- One side of a robot's upper arm. The same part must serve at the front and at the rear.
- Datum: the shoulder axis and the part's outer face. A 50 mm spigot passes through at the shoulder, and a 20 mm pin stands 350 mm away.
- The shoulder's flange bears 30 mm inside the outer face, the elbow's sleeve 20 mm inside it.
- On an 80 mm circle at the shoulder are twelve places, 30° apart: an 8 mm dowel opposite the elbow, then eleven screws. At the rear all are M8; at the front every second one, from the first, is M10, and the other five let a key through to the rear's screws.
- On the hub's outer face bears the drive's flange at the rear, and a hardened washer under each M10 head at the front.
- The pin has a flat and must neither turn nor slide.
- Loads: 540 Nm of drive torque. At the rear, a buffer also strikes either edge with 10 kN, up to 135 mm from the shoulder.
- 160 a year, moving fast, so light.

Because the part swings all day, I use 6061 and put depth only where the moment is. The outline tapers from a radius of 55 at the shoulder to 30 at the elbow. The arm is 20 thick and the hub 30.

A tapering slot lightens the middle. At its wide end the drive's torque gives only about 14 MPa. The buffer decides the slot's width: it lands on the rim beside the slot, which is 29 mm deep there. Taken as a beam held at both ends, the rim sees about 85 MPa, well inside what 6061-T6 bears.

Six screw holes are 11 mm and five are 9, so one pattern takes M8 at the rear and M10 at the front. Two M5 set screws in the tip press on the pin's flat. Shoulder bore, dowel hole and elbow bore are milled in one set-up, which keeps 350 mm alike on all plates.

The model, in FreeCAD:

```python
"""Arm plate. Outer face on z = 0; the same plate, turned over, serves at the front and the rear.
Each is dowelled to the shoulder's flange. Both faces of the hub stay bare of powder, for the flanges and the hardened washers."""

import math
import FreeCAD as App
import Part
from FreeCAD import Vector

ARM = 350
LEAD_IN = 0.5
CLEAR = {4: 4.5, 5: 5.5, 6: 6.6, 8: 9, 10: 11, 12: 13.5, 16: 17.5}
DOWEL = 8
FLANGE_PCD = 80
SPIGOT_D = 50
ARM_T = 20
BOSS_T = 30
HUB_R = 55
TIP_R = 30
SLOT = ((95, 20), (270, 6))  # place and radius of the slot's two ends
LOCK_ANGLE = 40
LOCK_SCREWS = (-5, 5)
PIN_D = 20


def toward(p, angle, along, across=0):
    """The point that lies so far along a direction from p, and so far to the left of it."""
    c, s = math.cos(math.radians(angle)), math.sin(math.radians(angle))
    return (p[0] + along * c - across * s, p[1] + along * s + across * c)


def bearing_of(a, b):
    return math.degrees(math.atan2(b[1] - a[1], b[0] - a[0]))


def ring_of(pcd, count, first=0):
    return [toward((0, 0), first + 360 * k / count, pcd / 2) for k in range(count)]


FLANGE_DOWEL, *FLANGE_SCREWS = ring_of(FLANGE_PCD, 12, 180)
FRONT_SCREWS, KEY_HOLES = FLANGE_SCREWS[::2], FLANGE_SCREWS[1::2]


def taper(a, ra, b, rb, round_root=True):
    """Two circles and their outer tangents. Without the round root, the outline runs in to the first centre."""
    way, lean = bearing_of(a, b), math.degrees(math.acos((ra - rb) / math.dist(a, b)))

    def at(p, angle, r):
        return Vector(*toward(p, angle, r), 0)

    root_1, root_2 = at(a, way + lean, ra), at(a, way - lean, ra)
    tip_1, tip_2 = at(b, way - lean, rb), at(b, way + lean, rb)
    if round_root:
        root = [Part.Arc(root_1, at(a, way + 180, ra), root_2).toShape()]
    else:
        centre = Vector(*a, 0)
        root = [Part.LineSegment(root_1, centre).toShape(), Part.LineSegment(centre, root_2).toShape()]
    edges = root + [
        Part.LineSegment(root_2, tip_1).toShape(),
        Part.Arc(tip_1, at(b, way, rb), tip_2).toShape(),
        Part.LineSegment(tip_2, root_1).toShape(),
    ]
    return Part.Face(Part.Wire(edges))


def drilled(p, z, d, depth):
    return Part.makeCylinder(d / 2, depth, Vector(*p, z - depth))


def fitted(p, z, d, depth):
    """A reamed or bored hole with its lead-in."""
    points = [(0, 0), (d / 2 + LEAD_IN, 0), (d / 2, -LEAD_IN), (d / 2, -depth), (0, -depth), (0, 0)]
    section = Part.Face(Part.makePolygon([Vector(r, 0, h) for r, h in points]))
    hole = section.revolve(Vector(0, 0, 0), Vector(0, 0, 1), 360)
    return hole.translated(Vector(*p, z))


def rims(part, d, *heights):
    """The circular edges of this diameter at these heights."""
    return [e for e in part.Edges
            if isinstance(e.Curve, Part.Circle) and abs(2 * e.Curve.Radius - d) < 1e-3
            and any(abs(e.Curve.Center.z - z) < 1e-3 for z in heights)]


def lock_screws(out):
    """The holes of an arm plate's two set screws, from the elbow pin's axis to so far out."""
    way = Vector(*toward((0, 0), LOCK_ANGLE, 1), 0)
    return [Part.makeCylinder(5 / 2, out, Vector(ARM, 0, ARM_T / 2 + z), way) for z in LOCK_SCREWS]


arm = taper((0, 0), HUB_R, (ARM, 0), TIP_R, round_root=False).extrude(Vector(0, 0, ARM_T))
part = Part.makeCylinder(HUB_R, BOSS_T).fuse(arm).removeSplitter()
part = part.cut(taper((SLOT[0][0], 0), SLOT[0][1], (SLOT[1][0], 0), SLOT[1][1]).extrude(Vector(0, 0, ARM_T)))

holes = [fitted((0, 0), BOSS_T, SPIGOT_D, BOSS_T), fitted((ARM, 0), ARM_T, PIN_D, ARM_T)]
holes += [drilled(p, BOSS_T, CLEAR[10], BOSS_T) for p in FRONT_SCREWS]
holes += [drilled(p, BOSS_T, CLEAR[8], BOSS_T) for p in KEY_HOLES]
holes.append(fitted(FLANGE_DOWEL, BOSS_T, DOWEL, BOSS_T))
part = part.cut(holes)
part = part.cut(lock_screws(TIP_R + 1))
part = part.makeChamfer(LEAD_IN, rims(part, PIN_D, 0))

result = part
Part.show(result)
```
